Each arm of a spraying drone carries its motor controller on top of a 50 mm carbon tube. Design the case. Positions are from the tube's axis and the case's middle, x toward the motor.
- Two straps, 20 wide, at x -66 and 56, pull from below with 4.2 mm tapping screws at y ±36. Their top faces are at z -1.
- The supply loom, in a 21 mm bung, comes up through a 25.4 mm hole in the tube at x -44.
- Three phase wires leave toward the motor in 14 mm grommets for a 2.5 mm wall: y 0 and ±23.5, z 52.
- M5 screws clamp the wires' lugs at z 47.3: (-15, ±11.75), (33, 0), (33, ±23.5).
- The board's underside is at z 60.3, with 2.9 mm tapping screws at (-57, ±32).
- The lid's rim, 176 x 84 with 10 mm corners, is at z 63. Its 3.5 mm tapping screws are 158 x 66 apart. Foam, 1.5 thick, is squeezed to 1.
- 117 A; hosed down; must not feed a fire. 80,000 a year.

The case holds live terminals, so I mould it in flame-retardant glass-filled nylon. Walls are 2.5 mm, which also suits the grommets.

Below the floor a hollow cradle takes the straps' pull. Its sides clear the tube, so only its two end walls, about 2.5 mm thick and cut to the tube's curve, bear on it. With, say, 1 kN from each screw, an end wall presses with 2000 N on about 49 x 2.5 mm. That is 16 MPa, which the nylon and the tube can bear. The strap bosses end 2 mm short of the straps, so tightening grips the tube before plastic meets plastic. A 25 mm snout enters the tube's hole. It leads the loom in, and keeps the case from turning or sliding.

Inside, five posts carry headed M5 inserts at lug height, because a thread cut in plastic wouldn't hold the clamping force that 117 A needs. Two thinner posts take the board's screws.

The rim stands at z 62, and the four lid bosses rise 1 mm above it. The lid stops on them, and that sets the foam's squeeze. But these bosses stand inside the foam, so a hose could drive water under the lid screws' bare heads and into the case. Each of the four heads therefore gets a rubber-bonded sealing washer for 3.5 mm screws. Through the 7 mm lid and a washer about 1.5 mm thick, a 16 mm screw still reaches 7.5 mm into its boss. Pins core the thick bosses from inside and below against sinks. The three wire holes lie across the mould's draw, so they are drilled afterwards.

CAD program (CadQuery, mm):

```python
"""Controller case."""

from math import radians, tan
import cadquery as cq

SIDES = (-1, 1)  # toward -y, toward +y
DRAFT, FINE_DRAFT = 1, 0.6
FOAM_GAP = 1
TUBE_D = 50
ESC_L = 176
ESC_W = 84
ESC_Z = 31
ESC_TOP = 62
ESC_WALL = 2.5
LID_T = 3
LID_H = 7
LID_SCREWS = (158, 66)
ESC_BOARD_T = 1.6
ESC_BOARD_HOLES = ((-57, -32), (-57, 32))
FET_X = (17.5, 48.5)
FET_H = 0.7
PEDESTAL_H = 3.6
PAD_GAP = 0.8
STRAP_X = (-66, 56)
STRAP_W = 20
STRAP_Y = 36
ESC_INLET_X = -44
ESC_INLET_D = 25
PHASE_ROW = 23.5
PHASE_Z = 52
PHASE_HOLE = 14
SUPPLY_POSTS, PHASE_POSTS = [(-15, k * PHASE_ROW / 2) for k in (1, -1)], [(sum(FET_X) / 2, k * PHASE_ROW) for k in (1, 0, -1)]
POST_BUSH_H = 12
INSERT_D = 7
PEDESTAL_Z = ESC_TOP + FOAM_GAP + LID_H - LID_T - PEDESTAL_H
ESC_BOARD_Z = PEDESTAL_Z - PAD_GAP - FET_H - ESC_BOARD_T
LUG_T = 1


def corners_of(length, width):
    return [(a * length / 2, b * width / 2) for a, b in ((-1, -1), (1, -1), (1, 1), (-1, 1))]


def oblong(length, width, r=0):
    sketch = cq.Sketch().rect(length, width)
    return sketch.vertices().fillet(r).reset() if r else sketch


def drafted(length, width, r, z0, z1, inset=0, x=0, y=0):
    """A prism that narrows from z0 toward z1."""
    sections = []
    for z, i in ((z0, inset), (z1, inset + abs(z1 - z0) * tan(radians(DRAFT)))):
        section = oblong(length - 2 * i, width - 2 * i, r - i if r else 0)
        sections.append(section.moved(cq.Location(cq.Vector(x, y, z))))
    return cq.Workplane("XY").placeSketch(*sections).loft(ruled=True)


def pegs(d, z0, z1, points, draft=DRAFT):
    """Bosses or core pins, d across at z0, that narrow toward z1."""
    height = abs(z1 - z0)
    peg = cq.Solid.makeCone(
        d / 2,
        d / 2 - height * tan(radians(draft)),
        height,
        cq.Vector(0, 0, z0),
        cq.Vector(0, 0, 1 if z1 > z0 else -1),
    )
    return cq.Workplane("XY").pushPoints(points).eachpoint(lambda loc: peg.moved(loc))


LUG_SEAT_Z = ESC_BOARD_Z - POST_BUSH_H - LUG_T  # in the controller's case


def esc_moulding():
    straps = [(x, k * STRAP_Y) for x in STRAP_X for k in SIDES]
    lid_screws = corners_of(*LID_SCREWS)
    inlet = [(ESC_INLET_X, 0)]

    case = drafted(ESC_L, ESC_W, 10, ESC_TOP, ESC_Z)
    cradle = (STRAP_X[1] - STRAP_X[0] + STRAP_W, 57, 4)
    cradle_x = sum(STRAP_X) / 2
    case = case.union(drafted(*cradle, ESC_Z + 1, 4, x=cradle_x))
    case = case.cut(drafted(*cradle, 4, ESC_Z, 2.5, x=cradle_x))
    for x in STRAP_X:
        for k in SIDES:
            case = case.union(drafted(2.6, STRAP_Y - 27, 0, ESC_Z + 1, 5, x=x, y=k * (27 + STRAP_Y) / 2))
    case = case.union(pegs(9.6, ESC_Z + 1, 1, straps, FINE_DRAFT))
    case = case.cut(cq.Workplane("YZ").circle(TUBE_D / 2).extrude(ESC_L, both=True))
    case = case.union(pegs(ESC_INLET_D, ESC_Z + 1, TUBE_D / 2 - 4, inlet))  # enters the tube, and clocks the case
    case = case.cut(drafted(ESC_L, ESC_W, 10, ESC_TOP, ESC_Z + ESC_WALL, ESC_WALL))
    case = case.cut(pegs(ESC_INLET_D - 4, ESC_Z + 4, 15, inlet))
    case = case.cut(pegs(3.5, 1, 17, straps, FINE_DRAFT))
    case = case.union(pegs(7.6, ESC_Z + 1, ESC_TOP + FOAM_GAP, lid_screws, FINE_DRAFT))  # inside the foam, so their screws have sealing washers
    case = case.cut(pegs(2.9, ESC_TOP + FOAM_GAP, ESC_TOP - 11, lid_screws, FINE_DRAFT))

    # Pins that thin the screw bosses, from inside and from below.
    case = case.cut(pegs(5, ESC_Z + 4, 20, straps))
    case = case.cut(pegs(4.2, ESC_Z, ESC_TOP - 15, lid_screws))

    floor, seat = ESC_Z + ESC_WALL, LUG_SEAT_Z - 1
    posts = SUPPLY_POSTS + PHASE_POSTS
    case = case.union(pegs(INSERT_D + 4.6, floor - 1, seat, posts))
    case = case.union(pegs(6.6, floor - 1, ESC_BOARD_Z, ESC_BOARD_HOLES, FINE_DRAFT))
    case = case.cut(pegs(INSERT_D, seat, floor + 1, posts, FINE_DRAFT))
    case = case.cut(pegs(2.5, ESC_BOARD_Z, floor + 2, ESC_BOARD_HOLES, FINE_DRAFT))
    return case


def esc_holes():
    return (
        cq.Workplane("YZ", origin=(ESC_L / 2, 0, PHASE_Z))
        .pushPoints([(y, 0) for _, y in PHASE_POSTS])
        .circle(PHASE_HOLE / 2)
        .extrude(-3.5)
    )


def make_controller_case():
    return esc_moulding().cut(esc_holes())


result = make_controller_case()
```
